Main structure of a 300 g racing quadcopter, flown outdoors in sun. Five a year. Datum: midway between the motors, on the top face; x left, y rearward, mm.

- Motors on top at (±61, ±47.5), each lifting 2.2 N: four M2 screws on a 12 circle, a shaft end 0.7 proud, and leads in a 4.4 × 2.2 sleeve that go to the underside and are tied there.
- Below: M3 hexagon standoffs, 5.5 across flats, at (±14, −37), (±14, −7.8), (±14, 37.5). They must not turn.
- Below: a circuit board, top at z −8.5, 2.2 screws at (±20.4, −7.8), (7, 41). Its capacitors rise within x ±10, y −4 to 33, its 10.2 × 5.2 plug at (−2.5, 40), and two leads 1.1 thick at (−16.6, −12.6), (−16.6, −14.7).
- Below: speed controllers 11 wide, 35 to 55 inboard of the rear motors, and a front pair side by side within x ±11.05, y −40 to −20.
- Above: brackets with 90° conical pilots, 5.4 wide at (±15.75, −30.5), 4.2 wide at (17, −24.5), (17, −13.5), screwed from below.

Lift bends the frame, so I make it one flat plate, 4 mm thick, with four arms 19 mm wide. The longest lever to an arm's root is 53 mm: 2.2 × 53 / 50.7 mm³ = 2.3 MPa, low for ASA, which also stands sun.

For five a year I print it solid with the top face on the bed. The layers then lie along the arms, and everything raised points up from the bed:

- Cheeks 1.7 mm high grip each standoff with 0.15 mm play a side and stop it turning. The inner cheeks at the nose are left off.
- Three 4.5 mm bosses bring the board to z −8.5.
- A collar round the battery plug backs the board when the plug is pulled.
- Ribs place the rear speed controllers.
- Bridges under the arms take cable ties for the motor leads.

A 5.5 mm hole clears each shaft end, and a 6.4 × 4.8 mm slot passes the lead sleeve. Countersinks in the top face centre the brackets' conical pilots.

The part in build123d (millimetres):

```python
"""Frame."""

import math
from build123d import *

DOWN = (Align.CENTER, Align.CENTER, Align.MAX)
FLIP = Rot(180, 0, 0)
SIDES = (-1, 1)
LEAD_IN, PLAY = 0.3, 0.3  # play a side where a bought part lies in a printed one
FRAME_T = 4
BODY_W, BODY_FRONT, BODY_REAR, BODY_R = 50, -40.5, 45.5, 6
MOTOR_X, MOTOR_Y = 61, 47.5
ARM_W, ARM_ROOT_R = 19, 1
FRONT_ARMS_MEET = -7.5  # on the centre line; the rear arms meet at the centre
CLIP_RELIEF_D = 5.5
LEAD_SLOT_L, LEAD_SLOT_W = 6.4, 4.8
LEAD_SLOT_AT = {1: 14, -1: 10}  # inboard of a rear and of a front motor's axis
TIE_AT = 29
LUG_L, LUG_W, TUNNEL_L, TUNNEL_H = 7, 7, 3.6, 1.4
LUG_H = {1: 2.8, -1: 5.6}  # under a rear and a front arm
WINDOW_W, WINDOW_FRONT, WINDOW_REAR, WINDOW_R = 20, -4, 35.5, 3
WIRE_HOLE_X, WIRE_HOLE_Y, WIRE_HOLE_L, WIRE_HOLE_W = -14, -13.6, 7, 4
M2_CLEAR = 2.4
M3_CLEAR = 3.4
ST22_CLEAR = 2.7
ST22_PILOT = 1.7
POST_X, POST_YS = 14, (-37, -7.8, 37.5)
POSTS = [(side * POST_X, y) for y in POST_YS for side in SIDES]
POST_SEAT_W, POST_SEAT_L, POST_SEAT_H, POST_SEAT_GAP = 9, 5.2, 1.7, 4.4  # cheeks that place a standoff and keep it from turning
FIT = 0.15  # play a side at a seat or pilot
HEX_AF = 5.5
TAPE_T = 0.5
VTX_Y = -22.5
SMA_X = 17
SMA_Y = 3.5
MOUNT_GAP = 6.6
MOUNT_LEG = 4.4
MOUNT_CONE_D = 4.2
MOUNT = Pos(SMA_X, VTX_Y + SMA_Y)
MOUNT_SCREWS = [Pos(0, side * (MOUNT_GAP + MOUNT_LEG) / 2) for side in SIDES]
FACE_SCREW_X = 15.75
FOOT_Y = -30.5
FOOT_CONE_D = 5.4
MOTOR_BOLT_D = 12
ESC_W = 11
ESC_L = 20
ESC_GAP = 0.1
ESC_NOSE, ESC_AT = -40, 35.3  # the motor end of a front one, and of a rear one from its motor's axis
ESC_RIB_L = 12
ESC_RIB_T = 1.2
ESC_RIB_H = 2
BOARD_BOSS_D, BOARD_BOSS_H, BOARD_PILOT_L = 5.5, 4.5, 6.5
BOARD_SCREWS = [(-20.4, POST_YS[1]), (20.4, POST_YS[1]), (7, 41)]
XT_X, XT_Y = -2.5, 40
XT_W = 10.2
XT_H = 5.2
XT_COLLAR_T = 1.6
ROTORS = [("rear right", -1, 1, -1, 38), ("front right", -1, -1, 1, 74), ("front left", 1, -1, -1, 3), ("rear left", 1, 1, 1, -55)]


def arm_place(side, end):
    """On the deck at a motor's axis, with x pointing inboard along the arm."""
    root_y = FRONT_ARMS_MEET if end < 0 else 0
    return Pos(side * MOTOR_X, end * MOTOR_Y) * Rot(0, 0, math.degrees(math.atan2(root_y - end * MOTOR_Y, -side * MOTOR_X)))


def esc_place(side, end):
    """On a speed controller's taped face, at its motor end, with x pointing to its supply end."""
    place = Pos(side * (ESC_W + ESC_GAP) / 2, ESC_NOSE) * Rot(0, 0, 90) if end < 0 else arm_place(side, end) * Pos(ESC_AT, 0)
    return place * Pos(0, 0, -FRAME_T - TAPE_T)


ARMS = [arm_place(side, end) for _, side, end, _, _ in ROTORS]
ESCS = [esc_place(side, end) for _, side, end, _, _ in ROTORS]
REAR = slice(0, 4, 3)
MOTOR_HOLES = [arm * Rot(0, 0, 45 + 90 * k) * Pos(MOTOR_BOLT_D / 2, 0, -FRAME_T) * FLIP for arm in ARMS for k in range(4)]

with BuildPart() as frame:
    with BuildSketch() as outline:
        with Locations((0, (BODY_FRONT + BODY_REAR) / 2)):
            RectangleRounded(BODY_W, BODY_REAR - BODY_FRONT, BODY_R)
        with Locations(*ARMS):
            Circle(ARM_W / 2)
            Rectangle(MOTOR_X, ARM_W, align=(Align.MIN, Align.CENTER))
        fillet([v for v in outline.vertices() if abs(abs(v.X) - BODY_W / 2) < 0.01 and BODY_FRONT / 2 < v.Y < BODY_REAR - 2 * BODY_R], ARM_ROOT_R)
    extrude(amount=-FRAME_T)
    for arm, (_, _, end, _, _) in zip(ARMS, ROTORS):
        with Locations(arm * Pos(TIE_AT, 0, -FRAME_T)):  # bridges for the cable ties
            Box(LUG_L, LUG_W, LUG_H[end], align=DOWN)
            Box(TUNNEL_L, LUG_W, TUNNEL_H, align=DOWN, mode=Mode.SUBTRACT)
    with Locations(*[esc * Pos(ESC_L / 2, 0, TAPE_T) for esc in ESCS[REAR]]):  # ribs that place the rear speed controllers
        with GridLocations(0, ESC_W + 2 * PLAY + ESC_RIB_T, 1, 2):
            Box(ESC_RIB_L, ESC_RIB_T, ESC_RIB_H, align=DOWN)
    with Locations(*[(x, y, -FRAME_T) for x, y in POSTS]):
        Box(POST_SEAT_W, POST_SEAT_L, POST_SEAT_H, align=DOWN)
        Box(POST_SEAT_GAP, POST_SEAT_L, POST_SEAT_H, align=DOWN, mode=Mode.SUBTRACT)
    with Locations((0, POST_YS[0], -FRAME_T)):  # the front speed controllers fill the room between the nose's standoffs
        Box(2 * POST_X, POST_SEAT_L, POST_SEAT_H, align=DOWN, mode=Mode.SUBTRACT)
    with Locations((XT_X, XT_Y, -FRAME_T)):  # a collar guides the battery plug and backs the board when the plug is pulled
        Box(XT_W + 2 * (PLAY + XT_COLLAR_T), XT_H + 2 * (PLAY + XT_COLLAR_T), BOARD_BOSS_H, align=DOWN)
    with Locations(*[(x, y, -FRAME_T) for x, y in BOARD_SCREWS]):
        Cylinder(BOARD_BOSS_D / 2, BOARD_BOSS_H, align=DOWN)
        with Locations(Pos(0, 0, -BOARD_BOSS_H) * FLIP):
            CounterSinkHole(ST22_PILOT / 2, ST22_PILOT / 2 + LEAD_IN, BOARD_PILOT_L, 90)
    with BuildSketch(Plane.XY.offset(-FRAME_T)):
        with Locations(*POSTS):
            RegularPolygon(HEX_AF / 2 + FIT, 6, major_radius=False, rotation=30)
    extrude(amount=-POST_SEAT_H, mode=Mode.SUBTRACT)
    with BuildSketch(Plane.XY.offset(-FRAME_T - POST_SEAT_H)):
        with Locations(*POSTS):
            RegularPolygon(HEX_AF / 2 + FIT + LEAD_IN, 6, major_radius=False, rotation=30)
    extrude(amount=LEAD_IN, taper=45, mode=Mode.SUBTRACT)
    with BuildSketch(Plane.XY.offset(-FRAME_T - BOARD_BOSS_H)):
        with Locations((XT_X, XT_Y)):
            Rectangle(XT_W + 2 * (PLAY + LEAD_IN), XT_H + 2 * (PLAY + LEAD_IN))
    extrude(amount=LEAD_IN, taper=45, mode=Mode.SUBTRACT)
    with BuildSketch():
        with Locations(*ARMS):
            Circle(CLIP_RELIEF_D / 2)
        with Locations(*[arm * Pos(LEAD_SLOT_AT[end], 0) for arm, (_, _, end, _, _) in zip(ARMS, ROTORS)]):
            RectangleRounded(LEAD_SLOT_L, LEAD_SLOT_W, 1.5)
        with Locations((0, (WINDOW_FRONT + WINDOW_REAR) / 2)):
            RectangleRounded(WINDOW_W, WINDOW_REAR - WINDOW_FRONT, WINDOW_R)
        with Locations((WIRE_HOLE_X, WIRE_HOLE_Y)):
            RectangleRounded(WIRE_HOLE_L, WIRE_HOLE_W, 1)
        with Locations((XT_X, XT_Y)):
            Rectangle(XT_W + 2 * PLAY, XT_H + 2 * PLAY)
    extrude(amount=-FRAME_T - BOARD_BOSS_H, mode=Mode.SUBTRACT)
    with Locations(*MOTOR_HOLES):
        CounterSinkHole(M2_CLEAR / 2, M2_CLEAR / 2 + LEAD_IN, counter_sink_angle=90)
    with Locations(*POSTS):
        CounterSinkHole(M3_CLEAR / 2, M3_CLEAR / 2 + LEAD_IN, counter_sink_angle=90)
    with Locations(*[(side * FACE_SCREW_X, FOOT_Y) for side in SIDES]):  # seats for the pilots of bracket and mount
        CounterSinkHole(M3_CLEAR / 2, FOOT_CONE_D / 2 + FIT, counter_sink_angle=90)
    with Locations(*[MOUNT * screw for screw in MOUNT_SCREWS]):
        CounterSinkHole(ST22_CLEAR / 2, MOUNT_CONE_D / 2 + FIT, counter_sink_angle=90)

result = frame.part
```
